Where a gripper's shaft passes through an upright aluminium plate, the gap round it must be closed, so that grease and wear from the bearing behind don't reach silicon wafers in front. The shaft is 15 mm in diameter and swings by 50°. The plate is 12 thick; its hole is 23, widened to 25 over the rear 3 mm. Directly behind the plate a ball bearing of 28 outside diameter lies against it. A circlip 1 mm thick, 18.6 across, with ears that sweep a circle of up to 21.5, turns with the shaft just in front of the bearing. The part must run dry and stand alcohol. 80 are needed each year.

PTFE runs dry against steel and ignores alcohol. It also creeps, so a press fit alone would work loose in time; the shape has to hold it. A flange of 24.8, 3 thick, fills the plate's rear recess and is shut in by the bearing, so the collar can leave neither way.

The barrel is 23.08 for a hole of 23, a light press that closes the outer gap. It passes through the plate and stands 3 proud in front, with a chamfer of 0.5 to enter the hole.

The bore is turned to 15.3. In the plate, the press closes it by about 0.09, to 15.21, which leaves 0.1 round the shaft: a narrow path for particles, and no drag on the gripper. At the flange's end a recess of 22, 1.5 deep, gives the circlip and its ears room to turn.

Outside and bore are turned in one chucking from rod, so the gap is even all round.

The model, in build123d:

```python
"""Shaft collar."""

from build123d import *

X, Y, Z, ORIGIN = Vector(1, 0, 0), Vector(0, 1, 0), Vector(0, 0, 1), Vector(0, 0, 0)
MID = Align.CENTER
MIN = Align.MIN
ABOVE = (MID, MID, MIN)
CUT = Mode.SUBTRACT
PLATE = 12  # structural aluminium plate
SHAFT_D = 15
COLLAR_SEAT, COLLAR_H = 23, 3
COLLAR_D, COLLAR_BORE, END_CHAMFER = COLLAR_SEAT + 0.08, SHAFT_D + 0.3, 0.5
COLLAR_FLANGE_D = 24.8
COLLAR_FLANGE_T = 3
CLIP_ROOM_D, CLIP_ROOM = 22, 1.5  # for the circlip's ears


def facing(point, way, x_dir=None):
    """A place whose z axis points along way."""
    return Plane(point, x_dir=x_dir or (Y if abs(Vector(way).X) > 0.5 else X), z_dir=way).location


def bore(points, way, d, depth):
    with Locations(*[facing(p, way) for p in points]):
        Cylinder(d / 2, depth, align=ABOVE, mode=CUT)


with BuildPart() as collar:
    Cylinder(COLLAR_FLANGE_D / 2, COLLAR_FLANGE_T, align=ABOVE)
    Cylinder(COLLAR_D / 2, PLATE + COLLAR_H, align=ABOVE)
    chamfer(collar.edges().sort_by(Axis.Z)[-1], END_CHAMFER)
    Hole(COLLAR_BORE / 2)
    bore([ORIGIN], Z, CLIP_ROOM_D, CLIP_ROOM)

result = collar.part
```
